A 10 W halogen lamp in a spectrophotometer must sit with its filament on a lens axis 51 mm above the floor, and this part holds its ceramic socket there. The socket's back is 26 mm wide with two M3 screws 18 mm apart on a level line and a 6 mm boss for the leads between them; two M4 floor threads lie 15 mm behind that back face, 10 mm to each side of the lamp's axis. The filament needs at least 1.5 mm of setting each way, in height and along the lamp's axis, inside a cover that leaves 40 mm behind the socket and 77 mm of height; 3,000 are needed a year.

The part sits close to a hot bulb and must stay where it is set, so it is steel: a 2 mm strip, laser cut, bent once and blackened against stray reflections. No die is needed.

The strip is 34 mm wide, which backs the whole 26 mm socket. Its leg is 63 mm high, 12 mm above the lamp's axis, and its foot is 24 mm long.

All the setting is in slots. Upright slots 8 mm long give the M3 socket screws 2.5 mm up or down. Slots 8 mm long in the foot give the M4 screws 2 mm along the lamp's axis. A 13 x 8 mm slot between the socket screws lets the boss and leads move with the socket.

The part in CadQuery (millimetres):

```python
"""Lamp bracket."""

import cadquery as cq

M3_CLEAR = 3.4
M4_CLEAR = 4.5
THICK = 2
BEAM_Z = 65
SOCKET_SCREWS = 18
BASE_Z = 14
LAMP_SCREWS = [(15, y) for y in (-10, 10)]


def pair(gap):
    return [(-gap / 2, 0), (gap / 2, 0)]


def angle(width, foot, leg, t=THICK):
    """A strip bent once: its outer corner at the origin, foot along X and leg along Z."""
    return (
        cq.Workplane("XZ", origin=(0, width / 2, 0))
        .polyline([(0, 0), (foot, 0), (foot, t), (t, t), (t, leg), (0, leg)])
        .close()
        .extrude(width)
        .edges("<X and <Z")
        .fillet(2 * t)
        .edges(cq.selectors.NearestToPointSelector((t, 0, t)))
        .fillet(t)
    )


part = angle(34, 24, BEAM_Z - BASE_Z + 12)

# setting along the lamp's axis
lamp_slots = (
    cq.Workplane("XY")
    .pushPoints(LAMP_SCREWS)
    .slot2D(8, M4_CLEAR)
    .extrude(THICK)
)

socket = cq.Workplane("YZ", origin=(0, 0, BEAM_Z - BASE_Z))
socket_opening = socket.slot2D(13, 8, 90).extrude(THICK)
# height setting
socket_slots = (
    socket.pushPoints(pair(SOCKET_SCREWS))
    .slot2D(8, M3_CLEAR, 90)
    .extrude(THICK)
)

result = part.cut(lamp_slots).cut(socket_opening).cut(socket_slots)
```
